Inside a robot's upper arm, leads arrive from the shoulder, pass through connectors, and leave in a moving loop for the elbow. One piece should hold them at each stage.

Datum: shoulder axis, x forward, z up the arm, mm. Two posts with M3 threads stand at (−29, 218) and (29, 180).

- Arriving leads: two layers, 18.6 wide, tied at (−55, 158).
- Four connectors, stacked 22 wide, joints at (−48, 198), tied at z 190.5.
- Departing leads: a saddle with two M3 screws at (−15, 180) and (21, 180).

Ties are 3.6 wide. The arm is sand cast. Its rear wall, with a screw boss on it, comes to x −70, and its front wall to x 34.7 beside the front post. A circuit board begins at x −5, z 216. Leads tug and twist with every move, for years, and must not chafe. It is dry in there. Quantity: 5,000 a year.

The holding points all lie in one plane, so a flat plate does it, laser cut from 3 mm 5052. That thickness gives the saddle's M3 screws six turns of thread without nuts.

The shape follows the leads. A tongue runs up the rear under the tied leads and the connectors, and a 15 mm bar reaches forward under the saddle to the front post. A lug at the top takes the rear post. The whole is about 100 × 70 mm, ends nearly 4 mm from the boss on the arm's rear wall and stays clear of the board.

At the front the bar ends at x 32.5, 3.5 mm past the screw's axis. With 5 mm there, as at the rear post, it would come to x 34, only 0.7 mm from the arm's front wall, and a sand-cast wall can be out by more than that. The shorter end leaves a gap of 2.2 mm, and 1.8 mm of metal beyond the screw hole.

At both ties the edges have notches, 5 mm wide and 2 mm deep, so a tie can't creep along the plate when the leads pull. Corners are rounded to 2 mm, except in the notches, and the plate is tumbled, because a laser-cut edge would wear through a moving lead.

The model, in build123d:

```python
"""Harness plate. Its x and y are the arm's x and z; z = 0 lies on the posts, and the leads lie on the other face."""

import math
from collections import namedtuple
from functools import cache
from build123d import *

Z = Vector(0, 0, 1)
LEAD_IN = 0.5
PITCH = {2.5: 0.45, 3: 0.5, 4: 0.7, 5: 0.8, 6: 1, 8: 1, 12: 1}  # M8 and M12 are the fine threads of fittings
CLEAR = {2.5: 2.9, 3: 3.4, 4: 4.5, 5: 5.5, 6: 6.6, 10: 11}
TIE = (1, 3.6)
INLINE = (11, 8.5, 15)
NOTCH = (5, 2)
PLATE_T = 3
ARM_CLAMP = (3, 180)
ARM_TIE, ARM_STACK, ARM_PLATE_SCREWS = (-55, 158), (-48, 198), [(-29, 218), (29, 180)]  # the arriving leads' tie, the joints of the four connectors, and the two posts
CLAMP_HOLES = 36
CABLE_D = 4.5
CABLE_PITCH = 4.7


def spun(profile, at=(0, 0, 0), way=Z):
    """A closed profile of (diameter, height) revolved about way."""
    points = [p for p, q in zip(profile, profile[-1:] + profile) if p != q]
    face = Face(Wire.make_polygon([(d / 2, 0, z) for d, z in points]))
    return Plane(origin=at, z_dir=way) * Solid.revolve(face, 360, Axis.Z)


Holes = namedtuple("Holes", "points way d depth kind counter", defaults=("drilled", None))  # drilled, flat, reamed, tapped or flat tapped; a counterbore's diameter and depth
Bore = namedtuple("Bore", "at way steps cored", defaults=(0,))  # steps: (diameter, depth), widest first; cored: the hole as cast


def tap_drill(holes):
    """Diameter and depth of the hole under a thread."""
    return round(holes.d - PITCH[holes.d], 2), holes.depth + (1.6 if "flat" in holes.kind else 3) * PITCH[holes.d]


def lead_ins(bore):
    """The steps of a bore that have room for a chamfer, as (diameter, depth of its mouth)."""
    above = [(math.inf, 0), *bore.steps]
    return [(d, top) for (wide, top), (d, _) in zip(above, bore.steps) if wide - d >= 9]


def cutters(feature):
    """What a list of holes or a stepped bore takes away."""
    if isinstance(feature, Bore):
        profile, top = [(0, 0)], 0
        for d, depth in feature.steps:
            profile += [(d + 2 * LEAD_IN, top), (d, top + LEAD_IN)] if (d, top) in lead_ins(feature) else [(d, top)]
            profile.append((d, top := depth))
        return [spun(profile + [(0, top)], feature.at, feature.way)]
    d, depth = tap_drill(feature) if "tapped" in feature.kind else (feature.d, feature.depth)
    wide, deep = feature.counter or (feature.d, 0)
    profile = [(0, 0), (wide, 0), (wide, deep), (feature.d, deep), (feature.d, feature.depth), (d, feature.depth), (d, depth), (0, depth + 0.18 * d * ("flat" not in feature.kind))]
    return [spun(profile, point, feature.way) for point in feature.points]


def machine(features):
    """Cuts the features from the part that is being built."""
    for feature in features.values():
        add(cutters(feature), mode=Mode.SUBTRACT)


CLAMP_FEET = [Pos(s * CLAMP_HOLES / 2, 0, 0) for s in (-1, 1)]
ARM_TIE_WIDE, ARM_STACK_TIE = 3 * CABLE_PITCH + CABLE_D, (ARM_STACK[0], ARM_STACK[1] - INLINE[2] / 2)
HARNESS_PLATE_FEATURES = {"clamp screws": Holes([foot.position + Vector(*ARM_CLAMP, PLATE_T) for foot in CLAMP_FEET], -Z, 3, PLATE_T + 1, "tapped")}


@cache
def harness_plate_face():
    """A tongue for the tie and the connectors, with a lug for the rear screw, and a bar for the clamp that reaches the front one."""
    (rear_x, top), (front_x, bar_z), rim, tip = *ARM_PLATE_SCREWS, 5, 3.5  # from a screw's axis to the edge; the bar's tip is shorter, to clear the arm's cast wall
    necks = ((ARM_TIE, ARM_TIE_WIDE / 2 + NOTCH[1]), (ARM_STACK_TIE, INLINE[0] - TIE[0] + NOTCH[1]))
    (left, right), (back, front), low = *((at[0] - half, at[0] + half) for at, half in necks), ARM_TIE[1] - NOTCH[0]
    with BuildSketch() as plate:
        Polygon((left, low), (right, low), (right, bar_z - 2 * rim), (front_x + tip, bar_z - 2 * rim), (front_x + tip, bar_z + rim), (front, bar_z + rim), (front, top - rim),
                (rear_x + rim, top - rim), (rear_x + rim, top + rim), (back, top + rim), (back, bar_z), (left, bar_z), align=None)
        fillet(plate.vertices(), 2)
        with Locations(*((u + s * half, v) for (u, v), half in necks for s in (-1, 1))):
            Rectangle(2 * NOTCH[1], NOTCH[0], mode=Mode.SUBTRACT)
        with Locations(*ARM_PLATE_SCREWS):
            Circle(CLEAR[3] / 2, mode=Mode.SUBTRACT)
    return plate.face()


with BuildPart() as plate:
    extrude(harness_plate_face(), PLATE_T, Z)
    machine(HARNESS_PLATE_FEATURES)

result = plate.part
```
